- Carries a glass code disc in an encoder of 16,384 steps a turn, at up to 3000 rpm.
- Datum: the end at the coupling; all lengths run from there.
- 0 to 4: coupling hub, bore 6 mm with a flat 2.5 mm from the axis, bonded on.
- 4 to 16.5: a 0.5 mm shim, a 688 bearing (8 × 16 × 5), a 2 mm spacer and a second 688. The inner rings are 10.6 mm across, and 19 N pushes the second one rearward against the spindle.
- 16.5 to 18: the housing's lip, bore 14 mm. Above it, a circuit board outside 11 mm radius reaches 19.6.
- Disc: 38 mm across, 1 mm thick, bore 8 mm, underside at 21.3. It is shifted until its tracks run true to 0.003 mm, then glued.
- The spindle enters the housing from the disc's side.
- Clean, dry air at up to 85 °C; 20,000 a year.

Run-out of the disc reads directly as an angle error, so journal and disc seat have to be true to each other. The spindle is turned from 303 stainless bar, which cuts freely and needs no plating that could flake on to the disc. The 8 mm journal is then ground. A groove 1 mm wide and 0.2 mm deep, from 15.5 to 16.5 mm, lets the wheel run out before the shoulder. In a plain corner the wheel would leave a radius, and the bearing's own corner clears only 0.2 mm, so the ring might not seat square.

A 10 mm shoulder at 16.5 mm stops the rear bearing. It stays inside the 10.6 mm inner ring, so it cannot rub the shield, and it passes the 14 mm lip. Beyond the lip it widens to a flange of 16 mm, 2 mm thick, which gives the glass a broad, square seat at 21.3 mm.

The pilot through the disc is only 7.8 mm. That lets the disc move 0.1 mm any way while it is centred. At the other end, a 5.95 mm stub has a flat 2.47 mm from the axis. It sets the hub's angle and leaves room for the bond.

CAD program (FreeCAD, mm):

```python
"""Encoder spindle.

The part's z runs from its coupling end toward the disc. Names that end in _AT count from the
motor's mounting face instead, which lies 82.5 mm before that end.
"""

import FreeCAD as App
import Part
from FreeCAD import Vector

LEAD_IN = 0.5
REAR_BEARING, REAR_BEARING_AT = (20, 28.6, 47, 14), 60.5  # 6204, on the motor's shaft
WAVE_AT = REAR_BEARING_AT + REAR_BEARING[3]
COUPLING_BORE = 6
COUPLING_T = 4
COUPLING_FLAT = 2.5
STUB_D, STUB_FLAT, STUB_FLAT_L = COUPLING_BORE - 0.05, COUPLING_FLAT - 0.03, COUPLING_T - 0.2
SLIDER_WEB = 1.8
SLIDER_PLAY = 0.6
SLIDER_ROOT_R = 0.25
DRIVE_HUB_AT = WAVE_AT + 0.5
SLIDER_AT = DRIVE_HUB_AT + COUPLING_T + SLIDER_PLAY + SLIDER_ROOT_R + SLIDER_WEB / 2
DRIVEN_HUB_AT = SLIDER_AT + SLIDER_WEB / 2 + SLIDER_ROOT_R + SLIDER_PLAY
SPINDLE_BEARING = (8, 10.6, 16, 5)
SHIM_D = 10
SHIM_T = 0.5
SPACER_T = 2
SHIM_AT = DRIVEN_HUB_AT + COUPLING_T
SPACER_AT = SHIM_AT + SHIM_T + SPINDLE_BEARING[3]
SPINDLE_BEARINGS_AT = (SHIM_AT + SHIM_T, SPACER_AT + SPACER_T)
SPINDLE_SHOULDER_AT = SPINDLE_BEARINGS_AT[1] + SPINDLE_BEARING[3]
SPINDLE_D = 8
SPINDLE_UNDERCUT_W, SPINDLE_UNDERCUT_DEPTH = 1, 0.2  # the wheel's run-out at the rear bearing's shoulder
DISC_SHIFT = 0.1  # room to centre the disc on its tracks
DISC_BORE = 8
DISC_T = 1
DISC_AT = 103.8
DISC_FLANGE_D = 16
DISC_FLANGE_T = 2


def section(corners):
    """A half section (radius, z), to be revolved about z."""
    points = [Vector(r, 0, z) for r, z in corners]
    return Part.Face(Part.makePolygon(points + points[:1]))


def stub_flat(end, way):
    """What is milled off a coupling stub; way is +1 if the stub runs from its end toward +z."""
    low = min(end, end + way * STUB_FLAT_L)
    return Part.makeBox(STUB_D, STUB_D, STUB_FLAT_L, Vector(STUB_FLAT, -STUB_D / 2, low))


SPINDLE_SHOULDER, DISC_SEAT = SPINDLE_SHOULDER_AT - DRIVEN_HUB_AT, DISC_AT - DRIVEN_HUB_AT
SPINDLE_L = DISC_SEAT + DISC_T + LEAD_IN
SPINDLE_FRONT = [(STUB_D / 2 - LEAD_IN, 0), (STUB_D / 2, LEAD_IN), (STUB_D / 2, COUPLING_T), (SPINDLE_D / 2 - 0.3, COUPLING_T), (SPINDLE_D / 2, COUPLING_T + 0.3),
                 (SPINDLE_D / 2, SPINDLE_SHOULDER - SPINDLE_UNDERCUT_W), (SPINDLE_D / 2 - SPINDLE_UNDERCUT_DEPTH, SPINDLE_SHOULDER - SPINDLE_UNDERCUT_W),
                 (SPINDLE_D / 2 - SPINDLE_UNDERCUT_DEPTH, SPINDLE_SHOULDER), (SHIM_D / 2, SPINDLE_SHOULDER), (SHIM_D / 2, DISC_SEAT - DISC_FLANGE_T),
                 (DISC_FLANGE_D / 2, DISC_SEAT - DISC_FLANGE_T), (DISC_FLANGE_D / 2, DISC_SEAT)]
DISC_PILOT_R = DISC_BORE / 2 - DISC_SHIFT
SPINDLE_REAR = [(DISC_PILOT_R, DISC_SEAT), (DISC_PILOT_R, SPINDLE_L - 0.3), (DISC_PILOT_R - 0.3, SPINDLE_L)]

spindle = section([(0, 0), *SPINDLE_FRONT, *SPINDLE_REAR, (0, SPINDLE_L)]).revolve(Vector(0, 0, 0), Vector(0, 0, 1), 360)
spindle = spindle.cut(stub_flat(0, 1))

result = spindle
Part.show(result)
```
